A crank turns this part, which carries the toothed roller that pulls cable through a stripping machine. Datum: the middle of the frame; x runs along the axis towards the crank.

- Roller: two halves with 17 mm bores, meeting at x 0, their hubs ending at x ±32. Each has an M6 set screw at x ±18.5 to drive it.
- Bearings: two 6002, bore 15 mm, at x ±32 to ±41. Pressed on, their inner rings must hold the halves together.
- Crank arm: hexagon hole 12 mm across flats, x 67 to 77, with an M6 cross screw at x 72 that keeps it on. A drill adapter fits the same way.
- Nothing may turn beyond the left upright's face at x -45.
- Cutting presses 800 N on the roller.
- A jam brings 200 N at a radius of 163 mm.
- About 60 turns a minute by hand, either way; dry and dusty.
- 4,000 a year.

A jam decides the strength: 200 N x 0.163 m = 32.6 N m. In a hexagon 11.9 mm across flats that gives 32.6 N m / (0.188 x 11.9³ mm³) = 103 MPa of shear, which C45 steel carries. The shaft is turned from bright bar, milled, ground on its bearing seats and blackened.

The middle is 16.96 mm in diameter, so each roller half slides on from its own end. The seats, 15.005 mm for a press fit, begin at x ±31.5, half a millimetre inside the hubs. The inner rings thus meet the hubs and not a shoulder, and keep the roller shut.

One flat, 1 mm deep and 46 mm long, takes both set screws. Their flat points are 4 mm across, so on a jam each sees 16.3 N m / 2 mm = 8.2 kN, which is to be tested.

Beyond the right seat the shaft drops to 13.96 mm, so the bearing passes freely. The hexagon's 13.7 mm corners still fit within that. A 6.2 mm dimple in one flat holds the crank's screw. The left end stops at x -42.

CAD program (CadQuery, mm):

```python
"""Drive shaft. Along Z, from the middle of the frame; the flat looks toward -y."""

import math

import cadquery as cq

INSIDE = 64
FIT = 0.04  # play of a running or slip fit
CONE_BORE = 17
HUB_END = INSIDE / 2
JOURNAL_D, JOURNAL_FROM, JOURNAL_TO = 15.005, HUB_END - 0.5, HUB_END + 10  # shaft seat k5
LEAD_IN = 1  # from the journals up to the cones' seat
STUB_D, SHAFT_END = 14, 77
CENTRE_D, CENTRE_DEPTH = 3.5, 3  # centre holes for grinding
FLAT_DEPTH, FLAT_L = 1, 46  # for the cones' screws
DRIVE_AF, DRIVE_PLAY = 12, 0.1  # the hexagon that takes crank or adapter
DIMPLE_D, DIMPLE_FLOOR = 6.2, 5  # in one flat, for the screw of crank or adapter; its floor is measured from the axis
CHAMFER = 0.5
ARM_T = 10
ARM_X = SHAFT_END - ARM_T


def turned(points):
    """A solid about Z from its half section, given as (radius, z)."""
    return cq.Workplane("XZ").polyline(points).close().revolve(360, (0, 0, 0), (0, 1, 0))


body, journal, stub, c = (CONE_BORE - FIT) / 2, JOURNAL_D / 2, (STUB_D - FIT) / 2, CHAMFER
start, end = JOURNAL_FROM, JOURNAL_TO
shaft = turned([(0, CENTRE_DEPTH - end), (CENTRE_D / 2, -end), (journal - c, -end), (journal, c - end), (journal, -start), (body, LEAD_IN - start),
                (body, start - LEAD_IN), (journal, start), (journal, end - c), (stub, end), (stub, SHAFT_END - c), (stub - c, SHAFT_END),
                (CENTRE_D / 2, SHAFT_END), (0, SHAFT_END - CENTRE_DEPTH)])
flat = cq.Workplane("XY").box(CONE_BORE, 2 * FLAT_DEPTH, FLAT_L).translate((0, -body, 0))
around_hexagon = (
    cq.Workplane("XY", origin=(0, 0, ARM_X))
    .circle(STUB_D)
    .polygon(6, (DRIVE_AF - DRIVE_PLAY) / math.cos(math.pi / 6))
    .extrude(ARM_T)
)
dimple = (
    cq.Workplane("XZ", origin=(0, -DIMPLE_FLOOR, ARM_X + ARM_T / 2))
    .circle(DIMPLE_D / 2)
    .extrude(STUB_D)
)

result = shaft.cut(flat).cut(around_hexagon).cut(dimple)
```
